We need a seal to keep salt spray out of a reel's greased gearbox, where a flat cover drops into a pocket in the side plate. The pocket's wall follows two arcs, R30.03 mm about the spool axis and R31.03 mm about the crank axis, joined by their outer tangents. The axes are 33.1 mm apart.

The seal lies on a ledge 0.7 mm below the cover's inner face. Round the crank the ledge is narrow: the gear pocket opens at R29, and gears turn inside it. Elsewhere the ledge is 2.6 mm wide. Three M2.5 screws pull down the cover, which is only 2 mm thick, so the seal must not need much force. The cover comes off for greasing. 3,000 a year.

A thin cover on three screws cannot squeeze solid rubber evenly, so the seal is soft closed-cell foam. It is 1 mm thick and is pressed to 0.7 mm, a squeeze of 30%.

The ring follows the pocket 0.13 mm inside its wall, with outer arcs of R29.9 and R30.9, so it drops in without stretching and the pocket locates it. Its width comes from the narrowest ledge, between R29 and R31.03 round the crank. At 1.9 mm wide the ring's inner edge lies at R29.0 there, just at the edge of the gear pocket. I keep that width all round.

There are no holes or tabs. A plain outline can be stamped from sheet with a steel-rule die, which is a cheap tool.

The part in CadQuery (millimetres):

```python
"""Gasket."""

import cadquery as cq
from math import acos, cos, degrees, radians, sin


def polar(r, angle):
    return r * cos(radians(angle)), r * sin(radians(angle))


CENTRES, DROP = 33.1, -54
CRANK = polar(CENTRES, DROP)
COVER_R = (30, 31)
GASKET_W = 1.9
GASKET_T = 1


def teardrop(r0, r1):
    """Two circles, about the spool and the crank, and the tangents between them."""
    a = degrees(acos((r0 - r1) / CENTRES))

    def near(t):
        return polar(r0, DROP + t)

    def far(t):
        x, y = polar(r1, DROP + t)
        return CRANK[0] + x, CRANK[1] + y

    return (
        cq.Workplane("XY")
        .moveTo(*near(a))
        .threePointArc(near(180), near(-a))
        .lineTo(*far(-a))
        .threePointArc(far(0), far(a))
        .close()
    )


def cover_outline(offset=0):
    return teardrop(*(r + offset for r in COVER_R))


result = (
    cover_outline(-0.1)
    .extrude(GASKET_T)
    .cut(cover_outline(-0.1 - GASKET_W).extrude(GASKET_T))
)
```
